This is the pivot of a switch lever. It turns in a 16 mm bore through a 4 mm steel plate and joins the lever on one side to a crank on the other. Taking the crank's near face as datum, the lever's near face is 10.1 mm away; a disc spring and washers with bores just over 16 mm fill the space beside the plate. The crank is 6 mm thick, the lever 4 mm, with a 3 mm cover plate on top, and their openings will be cut to suit this part. It has to pass 46.5 Nm without slip, carry 2.6 kN from the crank and hold the lever on for good. Production is 3,000 a year.

Torque passes at both ends, so each end has a square, milled on a turned body. They measure 10.9 mm across, with the corners turned to 15 mm so that they pass the 16 mm bore. A square of this size twists at 173 MPa under 46.5 Nm, and presses on the lever's opening with about 345 MPa. S355 yields at about 205 MPa in shear and 355 MPa in compression, so both hold, the second only just.

The journal between them is 15.9 mm thick and 10.1 mm long; its shoulders set the distance from crank to lever. The square in the crank is 4 mm long, which leaves a 2 mm recess for a plug weld.

The lever's square is 3.8 mm long, 0.2 mm less than the lever's thickness, so the cover plate rests on the lever and not on the square. An 8 mm tail goes through the cover and is riveted to a 12.5 mm head, which clamps both. S355 is ductile enough to rivet, and it welds.

CAD program (build123d, mm):

```python
"""Spindle."""

from build123d import *

STEEL_T, PLATE_T, LEVER_T, PLAY = 3, 4, 6, 0.2
SUPPORT_WASHER_T = 1.5
WELD_SINK = 2  # depth of the plug welds
BRAKE_DISC_H = 1.6
DRIVE_X = -184
ROD_D = 10
EYE_T = 4
TENON_L = LEVER_T - WELD_SINK
SQUARE, CORNERS_D, TAIL_D, FIT = 11, 15, 8, 0.1
SPINDLE_HOLE, SPINDLE_WASHERS, HEAD_D, HEAD_H = 16, 3, 12.5, 2.5
EYE_X = DRIVE_X - ROD_D / 2
THROW_X = EYE_X + EYE_T + PLAY
WEB_X = THROW_X + LEVER_T + BRAKE_DISC_H
HANDLE_X = WEB_X + PLATE_T + SPINDLE_WASHERS * SUPPORT_WASHER_T
JOURNAL_L, SQUARE_L = HANDLE_X - THROW_X - LEVER_T, PLATE_T - PLAY
UP = (Align.CENTER, Align.CENTER, Align.MIN)


def spindle_body():
    """From the shoulder at the crank: a square below; the journal, the lever's square and the rivet tail above."""
    with BuildPart() as body:
        with BuildSketch(Plane.XY.offset(-TENON_L)):
            Circle(CORNERS_D / 2)
            Rectangle(SQUARE - FIT, SQUARE - FIT, mode=Mode.INTERSECT)
        extrude(amount=TENON_L + JOURNAL_L + SQUARE_L)
        Cylinder((SPINDLE_HOLE - FIT) / 2, JOURNAL_L, align=UP)
        Cylinder(TAIL_D / 2, JOURNAL_L + PLATE_T + STEEL_T, align=UP)
    return body.part


def dome(diameter, height):
    with BuildPart() as head:
        with BuildSketch(Plane.XZ):
            with BuildLine():
                TangentArc((0, height), (diameter / 2, 0), tangent=(1, 0))
                Polyline((diameter / 2, 0), (0, 0), (0, height))
            make_face()
        revolve(axis=Axis.Z)
    return head.part


body, head = spindle_body(), dome(HEAD_D, HEAD_H)
with BuildPart() as spindle:
    add(body)
    with Locations((0, 0, JOURNAL_L + PLATE_T + STEEL_T)):  # riveted over the cover plate
        add(head)

result = spindle.part
```
